- Joins seven fan blades to the turning outer shell of a motor.
- Datum: the shell's flat end, on the axis; depths run back along the shell.
- Shell: 92 mm across, 48 mm long, end corner rounded to 4 mm. On its end are a spigot, 19.95 mm across and 2.5 mm high, and four M4 threads on a 58 mm circle.
- Blades: equally spaced, each with a foot curved to a 95 mm cylinder and welded there. Two 3 mm pins set each foot, 8° either side of its middle, at depths 21 and 30.5.
- The fixed motor plate starts at depth 64.
- 2,450 rpm and 0.12 N·m; each blade pulls outward with about 150 N.
- The shell's heat must get out through this part.
- One per fan, 20,000 a year.

A cup that slips over the shell gives the blades a full cylinder to be welded to, and steel passes the heat on. I draw it from 1.2 mm DC01. The blank is about 164 mm across for a 94 mm cup, a ratio of 1.75, which this steel takes in one draw.

The inside is 92.6 mm, so it clears the shell by 0.3 mm all round. The end face seats on the shell's end, and a 20 mm hole centres it on the spigot. The inner corner radius is 3 mm, less than the shell's 4 mm, so the corner doesn't hold the cup off its seat. The cup is 50.2 mm long and covers the whole shell.

Four 4.5 mm holes take the screws; at 29 mm radius the torque puts only 1 N on each. The 14 pin holes are pierced after the draw, which would otherwise move them.

CAD program (OpenSCAD, mm):

```openscad
// Hub sleeve. The shell's flat end lies at z = 71 and the cup opens downward, so depth = 71 - z.

$fn = 192;
eps = 0.01;

strut_angle = 211;
motor_pcd = 58;
motor_hole_d = 4.5;
rotor_top = 71;
pilot_d = 20;
sleeve_d = 95;
sleeve_t = 1.2;
sleeve_z = 22;
sleeve_bend = 3;
blades = 7;
jig_holes = [[-8, 50], [8, 40.5]];  // angle and z; pins through foot and hub set each blade for welding
jig_d = 3;

// The inside of the hub, grown by wall.
module sleeve_form(wall, from_z = sleeve_z) {
    r = sleeve_d / 2 - sleeve_t + wall;
    top = rotor_top + wall;
    bend = sleeve_bend + wall;

    rotate_extrude()
        hull() {
            translate([0, from_z]) square([r, top - bend - from_z]);
            translate([0, from_z]) square([r - bend, top - from_z]);
            translate([r - bend, top - bend]) circle(bend);
        }
}

// A hole down through the top of the sleeve.
module top_hole(d) {
    translate([0, 0, rotor_top - eps])
        cylinder(d = d, h = sleeve_t + 2 * eps);
}

module motor_holes() {
    for (k = [0:3])
        rotate(strut_angle + 45 + 90 * k)
            translate([motor_pcd / 2, 0, 0])
                top_hole(motor_hole_d);
}

module jig_pins() {
    for (k = [0:blades - 1], hole = jig_holes)
        rotate(k * 360 / blades + hole[0])
            translate([sleeve_d / 2, 0, hole[1]])
                rotate([0, 90, 0])
                    cylinder(d = jig_d, h = 4 * sleeve_t, center = true);
}

difference() {
    sleeve_form(sleeve_t);
    sleeve_form(0, sleeve_z - eps);
    top_hole(pilot_d);
    motor_holes();
    jig_pins();
}
```
